A belt guard has a level slot through which the motor's pulley hub, 52 mm in diameter, reaches the belts. The motor slides 57 mm along the slot, so part of it always lies open. Close that part, wherever the motor stands.

The slot is 57 mm high and 114 mm long with round ends, in 2 mm sheet. The hub's axis travels 28.5 mm each way from its middle. Two more slots for M5 screws, 5.5 mm high and also with 57 mm of travel, run 60 mm above and below. The screws come from the belt side.

A tube, 76.1 mm outside with a 2 mm wall, will be welded on round the hub, on the motor's side. The motor's face is 9 mm from the sheet. With the motor at its inner stop, a bend in the sheet begins 87.5 mm from the hub's axis. We make 600 a year.

The cover has to move with the motor and still reach the far end of the slot. At either stop that end is 28.5 + 57 = 85.5 mm from the hub's axis. A plate 174 mm long reaches 87 mm: it laps the slot by 1.5 mm and just clears the bend. Its 140 mm height also covers both screw slots.

It is a flat mild steel blank, cut by laser, with 10 mm corner radii. The 57 mm hole leaves 2.5 mm round the turning hub and lies inside the tube, whose weld has flat plate all round.

Two M5 threads stand 60 mm above and below the axis. They are in the plate itself, because nobody can hold nuts between guard and motor. That decides the 3 mm thickness: it gives nearly four turns of thread and leaves 6 mm to the motor's face.

The model, in FreeCAD:

```python
"""Hood shutter."""

import FreeCAD as App
import Part
from FreeCAD import Vector

HOOD_BORE = 57
SHUTTER_L, SHUTTER_H, SHUTTER_T, SHUTTER_CORNER = 174, 140, 3, 10  # it covers the hood's slot wherever the motor stands
SHUTTER_SCREWS = [(0, -60), (0, 60)]


def drill(shape, z, places, d, depth):
    """Holes into the face at z; a negative depth goes in from underneath."""
    holes = [Part.makeCylinder(d / 2, abs(depth), Vector(x, y, min(z, z - depth))) for x, y in places]
    return shape.cut(holes)


shutter = Part.makeBox(SHUTTER_L, SHUTTER_H, SHUTTER_T, Vector(-SHUTTER_L / 2, -SHUTTER_H / 2, 0))
corners = [e for e in shutter.Edges if e.BoundBox.ZLength > SHUTTER_T / 2]
shutter = shutter.makeFillet(SHUTTER_CORNER, corners)
shutter = shutter.cut(Part.makeCylinder(HOOD_BORE / 2, SHUTTER_T))
shutter = drill(shutter, SHUTTER_T, SHUTTER_SCREWS, 5, SHUTTER_T)

result = shutter
Part.show(result)
```
